Rear half of a planet carrier, 3,000 a year. It carries the rear bearing and steadies the planet pins. Heights are from the face of the output flange on which it stands.
- Flange: M2 threads 9.8 mm from the axis at 60°, 180° and 300°.
- Planets: three, 14.82 mm across, 9 mm from the axis at 0°, 120° and 240°. With their 6 mm washers they fill 0 to 4.5.
- Pins: 3 mm, reaching up to 7. The cage's end of each takes up to 104 N and must stop it from moving up.
- Bearing: 25 mm bore, from 4.5 to 8.5, with a 0.1 mm shim on its inner ring, which the cage must hold down. Radial load is 230 N.
- Ring gear round it: 31.7 mm across the tooth tips.
- Rotor: an 8 mm shaft in the middle from 4.8 up; a spinning ceiling at 9.7, 27.8 mm across.
- Greased, up to about 100 °C.

Only the gaps between the planets are free for structure, so the cage stands on three legs. I turn journal and legs in one chucking from 7075-T6. The planet bays are then milled and the pin holes reamed in one set-up, which keeps the pins true to each other.

The bays are 15.3 mm across, 0.24 mm clear of the planets. A leg keeps 0.7 mm of metal between its screw hole and the bay, which is why I use the stronger alloy. The bearing load acts 6.5 mm above the flange: 230 × 6.5 = 1.5 N·m, or about 102 N on the worst of three M2 screws.

The journal is 25.01 mm, and a 27 mm collar above it presses the shim and inner ring. Each pin enters 2.5 mm into a 3.01 mm socket, and a step down to 2.5 mm stops it. The screw heads sink below the top, which stays 0.3 mm under the rotor.

The part in CadQuery (millimetres):

```python
"""Carrier cage. The carrier's rear journal, on three legs; its collar and the flange's draw the two inner rings together."""

import cadquery as cq

EDGE = 0.3
FINE_EDGE = 0.2
M2 = 2
CLEAR = {M2: 2.2}
CAP_HEAD_BORE = 4
PIN_PLAY = 0.01
BEARING_PRESS = 0.01
MODULE = 0.3
SUN_TEETH, PLANET_TEETH, PLANETS = 12, 48, 3
PIN_R = MODULE * (SUN_TEETH + PLANET_TEETH) / 2
PLANET_W, PLANET_FLOAT = 4, 0.1
PLANET_ANGLES = [k * 360 / PLANETS for k in range(PLANETS)]
OUTPUT_BEARING = (25, 32, 4)
PIN_D = 3
PIN_L = 10
PIN_SEAT = 3
PIN_STOP_D = 2.5
PIN_END_PLAY = 0.1
WASHER_T = 0.2
CARRIER_SHIM_T = 0.1
FLANGE_D = 27
FLANGE_T = 1
LEG_H = PLANET_W + 2 * WASHER_T + PLANET_FLOAT
CAGE_BORE, CAGE_COLLAR_T, CAGE_SCREW_R, CAGE_SCREW_GRIP, PLANET_BAY_D = 10, 0.8, 9.8, 6.8, 15.3
LEG_ANGLES = [a + 180 / PLANETS for a in PLANET_ANGLES]
LEG_INSIDE_D, LEG_D = 15.6, 24.8
CAGE_Z = FLANGE_T + OUTPUT_BEARING[2]
LEG_TOP = CAGE_Z + LEG_H
RETAINER_TOP = LEG_TOP + OUTPUT_BEARING[2]
CAGE_TOP = RETAINER_TOP + CARRIER_SHIM_T + CAGE_COLLAR_T
CAGE_H = CAGE_TOP - CAGE_Z
PIN_SOCKET = PIN_L - PIN_SEAT - LEG_H + PIN_END_PLAY


def turned(*corners):
    """A turned piece, from the (diameter, z) corners of its half section."""
    return (
        cq.Workplane("XZ")
        .polyline([(d / 2, z) for d, z in corners])
        .close()
        .revolve(360, (0, 0, 0), (0, 1, 0))
    )


journal_d, under = OUTPUT_BEARING[0] + BEARING_PRESS, CAGE_H - CAGE_COLLAR_T
cage = turned(
    (LEG_INSIDE_D, 0), (LEG_D - 2 * EDGE, 0), (LEG_D, EDGE), (LEG_D, LEG_H),
    (journal_d, LEG_H + EDGE), (journal_d, under), (FLANGE_D, under), (FLANGE_D, CAGE_H),
    (CAGE_BORE + 2 * EDGE, CAGE_H), (CAGE_BORE, CAGE_H - EDGE), (CAGE_BORE, LEG_H), (LEG_INSIDE_D, LEG_H))

planet_bay = cq.Workplane("XY").circle(PLANET_BAY_D / 2).extrude(LEG_H)
pin_hole = turned(
    (0, 0), (PIN_D + 2 * FINE_EDGE, 0), (PIN_D + PIN_PLAY, FINE_EDGE - PIN_PLAY / 2), (PIN_D + PIN_PLAY, PIN_SOCKET),
    (PIN_STOP_D, PIN_SOCKET),  # the step keeps the pin from the rotor
    (PIN_STOP_D, CAGE_H - LEG_H), (0, CAGE_H - LEG_H))
for angle in PLANET_ANGLES:
    cage = cage.cut(planet_bay.translate((PIN_R, 0, 0)).rotate((0, 0, 0), (0, 0, 1), angle))
    cage = cage.cut(pin_hole.translate((PIN_R, 0, LEG_H)).rotate((0, 0, 0), (0, 0, 1), angle))

cage = (
    cage.copyWorkplane(cq.Workplane("XY", origin=(0, 0, CAGE_H)))
    .polarArray(CAGE_SCREW_R, LEG_ANGLES[0], 360, PLANETS)
    .cboreHole(CLEAR[M2], CAP_HEAD_BORE, CAGE_H - CAGE_SCREW_GRIP)
)

result = cage
```
